An upright sheet-steel plate with about 3 kg of electrical gear stands on the deck of a guided cart, and its top edge needs steadying at two places. Above each place a 20 mm square tube with 2.4 mm corner radii crosses at right angles to the plate, its underside 22 mm above the fixing point. The plate is 1.2 mm thick and has an upright slot there for an M5 screw, put in from the front; nobody can hold a nut behind it. The deck bears the weight. The worst load is a fitter's 50 N pull on the leads, possibly all at one place. 300 a year, dry indoor air.

A flat tab hanging from the tube is enough. I cut it by laser from 2.5 mm S235 and weld its top edge to the underside of the rail.

The width follows from the tube: 20 mm less two 2.4 mm radii leaves 15.2 mm of flat to weld against. The tab is 34 mm long, so 12 mm remains below the screw's centre, and its two lower corners are rounded because hands work near them.

The 50 N pull acts 22 mm below the weld, giving 1.1 N m on 15.2 × 2.5² / 6 = 15.8 mm³, or 70 MPa. That is well within S235.

The 6.4 mm hole takes an M5 clinch nut, pressed in from behind after coating, so the screw needs no second hand. The plate's slot takes up the height error of the welded frame, so this hole can stay round.

CAD program (build123d, mm):

```python
"""Plate hanger."""

from functools import cache
from build123d import *

SHELL_TOP = 445
FRAME_TOP = SHELL_TOP + 1  # upper side of the rails, above the floor
PAN_T = 2.5
TUBE = 20
TUBE_R = 2.4
CLINCH = {4: (5.4, 7.9, 2), 5: (6.4, 8.7, 2), 6: (8.7, 11, 4)}  # clinch nuts: hole, body, height
HANGER_Z = 404
HANGER_L = 34


def rod(d, z0, z1, mode=Mode.ADD):
    with Locations((0, 0, (z0 + z1) / 2)):
        Cylinder(d / 2, abs(z1 - z0), mode=mode)


def bore(d, z0, z1):
    rod(d, z0, z1, Mode.SUBTRACT)


def block(x, y, z, mode=Mode.ADD):
    """A box; each size is (from, to), or a width about the middle."""
    spans = [s if isinstance(s, tuple) else (-s / 2, s / 2) for s in (x, y, z)]
    with Locations(tuple((a + b) / 2 for a, b in spans)):
        Box(*(abs(b - a) for a, b in spans), mode=mode)


@cache
def make_plate_hanger():
    """Welded under a rail; its nut is on the origin."""
    top = FRAME_TOP - TUBE - HANGER_Z
    with BuildPart() as part:
        block(TUBE - 2 * TUBE_R, (top - HANGER_L, top), (0, PAN_T))
        fillet(part.edges().filter_by(Axis.Z).group_by(Axis.Y)[0], PAN_T)
        bore(CLINCH[5][0], 0, PAN_T)
    return part.part


result = make_plate_hanger()
```
